Front frame for a stereo camera that works outdoors on a robot arm. It holds a tinted pane, 191 x 56 x 2 mm, against the camera's housing and shades three lenses.

The housing's front is 200 x 65 mm with 4 mm corners. Measure from the middle of its lower edge: the lenses look out at 0 and ±66 mm across, 30 mm up. The outer two end 8.5 mm behind the housing's front face, the middle one 13.5 mm. Each has a 14 mm aperture and needs a free view of 40° to both sides and 30° up and down.

Branches brush against it, and rain must not creep behind the pane. The frame may stand at most 12 mm proud. Thirty a year.

The view sets the openings. With a 9 mm thick frame the outer lenses sit 17.5 mm behind its front. At 40° they need 7 + 17.5 × 0.84 = 22 mm to each side, so their windows are 50 mm wide. The middle lens lies 5 mm deeper and needs 26 mm, hence 62 mm. All three are 48 mm high, and bars 10 mm wide remain between them.

At the back is a recess of 191.6 x 56.6 mm, 2.1 mm deep, for the pane. The pane overlaps the windows by at least 4 mm all round, which gives a continuous band for glue. Outside the recess a 4.2 mm rim is glued to the housing and closes the pane's edge against rain.

The front edge is rounded to 1.5 mm, so twigs slide off. The back edge has a 0.5 mm chamfer.

Thirty a year don't pay for a mould. The frame is printed in PA12 powder, lying flat.

The part in FreeCAD (millimetres):

```python
"""Camera bezel. x is the line of sight, y runs across and z up. The origin lies 46 mm behind the middle of the lower edge of the housing's front, so that face is at x = 46."""

import FreeCAD as App
import Part
from FreeCAD import Vector

CAMERA = (110, 200, 65)
BEZEL = 9
WINDOWS, WINDOW_HEIGHT = [(-66, 50), (0, 62), (66, 50)], 48


def panel(y, z, start, end, radius=0):
    """A rectangle between two pairs of limits, extruded between two levels of x."""
    box = Part.makeBox(end - start, y[1] - y[0], z[1] - z[0], Vector(start, y[0], z[0]))
    if radius:
        corners = [e for e in box.Edges if abs(e.Vertexes[0].X - e.Vertexes[1].X) > 1e-6]
        box = box.makeFillet(radius, corners)
    return box


def both(size, middle=0):
    return middle - size / 2, middle + size / 2


CAMERA_FRONT = CAMERA[0] / 2 - BEZEL  # the seam between shell and bezel


def camera_section(start, end, inset=0.0):
    return panel(both(CAMERA[1] - 2 * inset), (inset, CAMERA[2] - inset), start, end, max(4 - inset, 0))


def camera_windows(start, end):
    return [panel(both(size, y), both(WINDOW_HEIGHT, CAMERA[2] / 2), start, end, 3) for y, size in WINDOWS]


bezel = camera_section(CAMERA_FRONT, CAMERA[0] / 2)
bezel = bezel.makeFillet(1.5, [e for e in bezel.Edges if e.CenterOfMass.x > CAMERA[0] / 2 - 1e-4])
bezel = bezel.makeChamfer(0.5, [e for e in bezel.Edges if e.CenterOfMass.x < CAMERA_FRONT + 1e-4])
for window in camera_windows(0, CAMERA[0]):
    bezel = bezel.cut(window)
bezel = bezel.cut(camera_section(0, CAMERA_FRONT + 2.1, 4.2))  # the pane's seat

result = bezel.removeSplitter()
Part.show(result)
```
